- First gear of a toy's drive, pushed by thumb on to a gear motor's plastic shaft.
- Datum: the motor's mounting face; distances run along the shaft, away from the motor, mm.
- Shaft: 5.4 in diameter, two flats 3.7 apart, end at 9. A boss round it is 0.4 high.
- Front plate: from 0 to 2.5, with a 9.2 hole on the shaft's axis.
- Mating wheel: 22 teeth, module 1, 20 degrees, 2.5 wide, middle at 6, axis 20 away. It can drift 0.75 towards the motor.
- Rear plate: from 9.5 to 12, its edge 7 from the shaft's axis.
- 100 rpm; 10 mN m rated, 40 stalled.
- Push no more than 50 N, with no gauge or glue.
- Dry, indoors; 30,000 a year.

A child has to seat this gear at the right depth without measuring. I make the bore blind: when the shaft's end meets its floor, the teeth stand in line with the wheel.

The wheel's 22 teeth and the 20 mm centres call for 18 here. They are 4 mm wide, from 4 to 8 mm, so the 2.5 mm wheel stays fully in mesh when it drifts by 0.75.

Moulded acetal gives the blind, flatted bore directly and runs dry. The flats are 3.65 mm apart and grip the shaft's 3.7; the round part has 0.1 mm of play. Only two faces rub, which should keep the push within a thumb's reach, though it needs a trial.

The hub is 8.4 mm across. It turns inside the front plate's 9.2 hole, which lets the bore grip 7.5 mm of shaft. Its closed end, 1.5 mm thick, passes the rear plate's edge by 2.8 mm. A pocket beside the hub keeps the walls thin.

The part in CadQuery (millimetres):

```python
"""Motor pinion. z = 0 is the teeth's rear face, 8 mm from the motor's mounting face; z runs towards the motor."""

import math
import cadquery as cq

T = 2.5  # sheet thickness; 2.3 to 2.7 as delivered
BORE_LEAD_IN = 0.3
DRAFT = 1
ROOT_R = 0.4  # where rim and hub meet the web
MODULE, PRESSURE_ANGLE, TOOTH_THINNING = 1, 20, 0.1
PINION_TEETH = 18
PINION_FACE = 4
GEAR_WEB = 1.5
GEAR_RIM = 1.5
PINION_HUB_D, PINION_BORE_L = 8.4, 7.5  # blind: the end of the motor's shaft stops the pinion in mesh
MOTOR_T = 18.8
MOTOR_SHAFT_D, MOTOR_FLATS, MOTOR_SHAFT_OUT = 5.4, 3.7, 9
SHAFT_GRIP, SHAFT_PLAY = 0.05, 0.1  # the pinion grips the shaft's flats only, so that a thumb seats it
PLATE_Y = 4.75
MOTOR_Y = -PLATE_Y - T / 2 - MOTOR_T
PINION_Y = PINION_FACE / 2  # rear face of its teeth, which stand midway between the plates
PINION_FLOOR = PINION_Y - (MOTOR_Y + MOTOR_T + MOTOR_SHAFT_OUT)  # from there to the shaft's end


def polar(radius, degrees):
    return radius * math.cos(math.radians(degrees)), radius * math.sin(math.radians(degrees))


def flatted(plane, d, flats):
    """A circle with two flats."""
    r, x = d / 2, flats / 2
    y = math.sqrt(r**2 - x**2)
    return (
        plane.moveTo(x, -y)
        .lineTo(x, y)
        .threePointArc((0, r), (-x, y))
        .lineTo(-x, -y)
        .threePointArc((0, -r), (x, -y))
        .close()
    )


def toothed(teeth, first):
    """An involute gear's outline with round roots; its first tooth stands at that angle."""
    pitch_r, step = MODULE * teeth / 2, 360 / teeth
    base_r = pitch_r * math.cos(math.radians(PRESSURE_ANGLE))

    def involute(r):
        angle = math.acos(base_r / r)
        return math.degrees(math.tan(angle) - angle)

    def flank(middle, side):
        half = math.degrees((math.pi * MODULE / 2 - TOOTH_THINNING) / 2 / pitch_r) + involute(pitch_r)
        return [polar(r, middle + side * (half - involute(r))) for r in (base_r, pitch_r, pitch_r + MODULE)]

    outline = cq.Workplane("XY").moveTo(*flank(first, -1)[0])
    for k in range(teeth):
        middle = first + k * step
        rising, falling = flank(middle, -1), flank(middle, 1)[::-1]
        root = polar(pitch_r - 1.25 * MODULE, middle + step / 2)
        outline = (
            outline.threePointArc(rising[1], rising[2])
            .lineTo(*falling[0])
            .threePointArc(falling[1], falling[2])
            .threePointArc(root, flank(middle + step, -1)[0])
        )
    return outline.close()


def gear_blank(teeth, first, face):
    """Toothed rim and web; the flat side lies on z = 0."""
    recess = (
        cq.Workplane("XY", origin=(0, 0, face))
        .circle(MODULE * (teeth / 2 - 1.25) - GEAR_RIM)
        .extrude(GEAR_WEB - face, taper=DRAFT)
    )
    return toothed(teeth, first).extrude(face).cut(recess)


def roots(gear):
    """The circles where rim, hub and bosses meet the web."""
    return gear.edges("%CIRCLE").filter(lambda e: e.IsClosed() and round(e.Center().z, 3) in (0, GEAR_WEB))


def pinion_bore():
    # fits the TT motor's shaft, 5.4 with flats 3.7 apart
    floor = cq.Workplane("XY", origin=(0, 0, PINION_FLOOR))
    return flatted(floor, MOTOR_SHAFT_D + SHAFT_PLAY, MOTOR_FLATS - SHAFT_GRIP).extrude(PINION_BORE_L)


pinion = gear_blank(PINION_TEETH, 180 / PINION_TEETH, PINION_FACE)
for start, end in ((0, PINION_FLOOR - GEAR_WEB), (GEAR_WEB, PINION_FLOOR + PINION_BORE_L)):
    hub = cq.Workplane("XY", origin=(0, 0, start)).circle(PINION_HUB_D / 2).extrude(end - start, taper=DRAFT)
    pinion = pinion.union(hub)
pinion = roots(pinion).fillet(ROOT_R)
pinion = pinion.cut(pinion_bore())
mouth = pinion.faces(">Z").val().innerWires()
pinion = pinion.newObject(mouth).edges().chamfer(BORE_LEAD_IN)

result = pinion
```
